Each end of a 200 V stator stack needs a piece that keeps the end turns off the iron and guides the winding needle. The stack has a 41 mm bore, twelve teeth 5.2 mm wide and, at radius 33.1, three 1.6 mm holes at 90, 210 and 330 degrees. The coils, of 0.75 mm wire, lie between radii 22.3 and 31.2, and their end turns build up beyond this piece's plate, by 2.2 mm at the inner radius and 4.5 at the outer. Paper liners 0.18 mm thick line the slots and run on through the plate, flush with its top. At one end a ring board with the same three holes lies 8.5 mm above the iron. The rotor is 40 mm across, and the piece must pass a 68.4 mm bore. The winding reaches about 120 C. 20,000 pieces are needed a year.

I mould it in flame-retardant PBT with 30% glass, which insulates and stays stiff at 120 C. The plate follows the outline of the teeth and is 2.5 mm thick, which is the creepage path from the end turns to the iron. Its bore is 41.6, so it stays behind the tooth tips.

The outer wall runs from radius 32.4 to 33.8, over the yoke, and rises 8.5 mm: above the end turns, which reach 7.0, and just high enough to carry the ring board. On each tooth tip a cheek 1.1 mm thick, reaching 6.5 above the iron, keeps the wire out of the bore. Three 1.4 mm pegs below enter the stack's holes and three of 1.2 on the wall enter the board's. One moulding serves both ends; at the front the upper pegs stay unused. Walls, cheeks and pegs have draft from a parting face on the stack's side. The wall's draft narrows its top to 1.26, so upper pegs of 1.4 would overhang it by 0.07 on each side and lock in the mould. I make them 1.2 at the root, which leaves 0.2 all round in the board's holes. The wall's foot also overhangs the middle of each slot by 0.07, so I have the slots cored from the stack's side.

The model, in build123d:

```python
"""Insulator."""

import math
from build123d import *

SLOTS = 12
STATOR_BORE = 41
TOOTH_W, TOOTH_ROOT, TOOTH_NECK, TOOTH_TIP, SLOT_MOUTH = 5.2, 31.4, 22, 21.3, 2.6
PEG_R = 33.1
PEG_D = 1.4
BOARD_PEG_D = 1.2  # stands inside the wall's top, which its draft narrows to 1.26
PEG_L = 2.4
PEG_ANGLES = (90, 210, 330)
CAP_T, CAP_WALL, CAP_H, CHEEK_H = 2.5, (32.4, 33.8), 8.5, 6.5  # the plate's thickness is the creepage from the end turns to the iron


def polar(radius, angle):
    return radius * math.cos(math.radians(angle)), radius * math.sin(math.radians(angle))


def slope(angle):
    return math.tan(math.radians(angle))


def turned(corners, angle):
    """Corners (x, y, radius) turned about the origin."""
    c, s = polar(1, angle)
    return [(x * c - y * s, x * s + y * c, *rest) for x, y, *rest in corners]


def four(x, y):
    return [(x, y), (-x, y), (-x, -y), (x, -y)]


def oblong(length, width, radius):
    return [(x, y, radius) for x, y in four(length / 2, width / 2)]


def outline(corners):
    """The face inside corners (x, y) or (x, y, radius)."""
    points = [Vector(*corner[:2]) for corner in corners]
    turns = []
    for k, (point, corner) in enumerate(zip(points, corners)):
        back, ahead = (points[k - 1] - point).normalized(), (points[(k + 1) % len(points)] - point).normalized()
        radius, half = sum(corner[2:]), math.acos(back.dot(ahead)) / 2
        reach = radius / math.tan(half)
        turns.append((point + back * reach, point + (back + ahead).normalized() * (radius / math.sin(half) - radius), point + ahead * reach))
    with BuildSketch() as sketch:
        with BuildLine():
            for (start, middle, end), following in zip(turns, turns[1:] + turns[:1]):
                if (end - start).length > 1e-6:
                    ThreePointArc(start, middle, end)
                if (following[0] - end).length > 1e-6:
                    Line(end, following[0])
        make_face()
    return sketch.face()


def drafted(face, start, end, angle):
    """A face drawn along z from start to end, narrowing by the draft angle."""
    with BuildPart() as body:
        extrude(face, amount=abs(end - start), dir=(0, 0, 1), taper=angle)
        if end < start:
            mirror(about=Plane.XY, mode=Mode.REPLACE)
    return body.part.moved(Location((0, 0, start)))


def revolved(corners):
    """A section of corners (r, z) or (r, z, radius) revolved about z."""
    with BuildPart() as body:
        revolve(Plane.XZ * outline(corners), axis=Axis.Z)
    return body.part


def cone(diameter, start, end, angle):
    """A round boss or core pin of that diameter at start, narrowing toward end."""
    return revolved([(0, start), (diameter / 2, start), (diameter / 2 - abs(end - start) * slope(angle), end), (0, end)])


PEGS = [polar(PEG_R, a) for a in PEG_ANGLES]
SLOT_ANGLE = 360 / SLOTS


def slot_corners():
    """The slot that lies about the x axis."""
    side = [(STATOR_BORE / 2 - 1, -SLOT_MOUTH / 2, 0), (TOOTH_TIP, -SLOT_MOUTH / 2, 0.3)] + turned([(TOOTH_NECK, TOOTH_W / 2, 0.4), (TOOTH_ROOT, TOOTH_W / 2, 0.4)], -SLOT_ANGLE / 2)
    return side + [(TOOTH_ROOT / math.cos(math.pi / SLOTS), 0, 1)] + [(x, -y, r) for x, y, r in reversed(side)]


def stator_face(outside, bore):
    with BuildSketch() as sketch:
        Circle(outside / 2)
        Circle(bore / 2, mode=Mode.SUBTRACT)
        with PolarLocations(0, SLOTS, SLOT_ANGLE / 2):
            add(outline(slot_corners()), mode=Mode.SUBTRACT)
    return sketch.sketch


inner, outer = CAP_WALL
cheek = TOOTH_NECK - STATOR_BORE / 2 - 0.4
with BuildPart() as cap:
    extrude(stator_face(2 * outer, STATOR_BORE + 0.6), amount=CAP_T)  # its slots are cored from the stack's side, as the wall's foot overhangs them
    add(revolved([(inner, CAP_T), (outer, CAP_T), (outer - 0.07, CAP_H), (inner + 0.07, CAP_H)]))
    with PolarLocations(TOOTH_NECK - cheek / 2, SLOTS):
        add(drafted(outline(oblong(cheek, TOOTH_W, 0)), CAP_T, CHEEK_H, 0.6))  # cheeks that keep the end turns out of the bore
    with Locations(*PEGS):
        add(cone(PEG_D, 0, -PEG_L, 0.6))
        add(cone(BOARD_PEG_D, CAP_H, CAP_H + PEG_L, 0.6))

result = cap.part
```
